Each wheel of a sewer crawler is held on its axle by one M6 socket screw in the axle's end. The screw's 10 mm head would fall into the hub's bore, so a piece is needed between them.

- Aluminium hub: bore 15, widened to 15.8 at its mouth, with one 5 mm keyway that reaches 9.8 from the axis.
- The axle ends 0.5 below the hub's face, so that the screw clamps the hub and not the axle.
- On some wheels a tube of 26.3 bore is pushed over this piece afterwards.
- Clamping force: about 6 kN.
- Wet, gritty sewage; removed whenever a seal is changed.
- Needed: 900 a year.

This is a thick washer, turned from 303 bar and parted off, with no second operation. Stainless is needed because it sits bare in sewage and has to come off again.

The diameter is 26, which slides inside the 26.3 tube and leaves a ring 3.2 wide even beyond the keyway's floor. The ring between 15.8 and 26 has about 334 mm², so 6 kN presses the aluminium with 18 MPa.

The thickness is 4, and bending decides it. The force has to cross about 5 mm from the screw's head to the hub: 6,000 x 5 / (2π x 26 mm³) = 184 MPa, near what 303 takes, so a thinner cap would dish. The hole is 6.6 for the M6 screw. A 0.8 chamfer on the outer edge leads the tube on.

The part in CadQuery (millimetres):

```python
"""Wheel cap."""

import cadquery as cq

CLEAR = {1.6: 1.8, 2: 2.4, 2.5: 2.9, 3: 3.4, 4: 4.5, 5: 5.5, 6: 6.6, 8: 9}
CAP_D = 26
CAP_T = 4

result = (
    cq.Workplane("XY")
    .circle(CAP_D / 2)
    .extrude(CAP_T)
    .faces(">Z")
    .edges()
    .chamfer(0.8)
    .faces(">Z")
    .workplane()
    .hole(CLEAR[6])
)
```
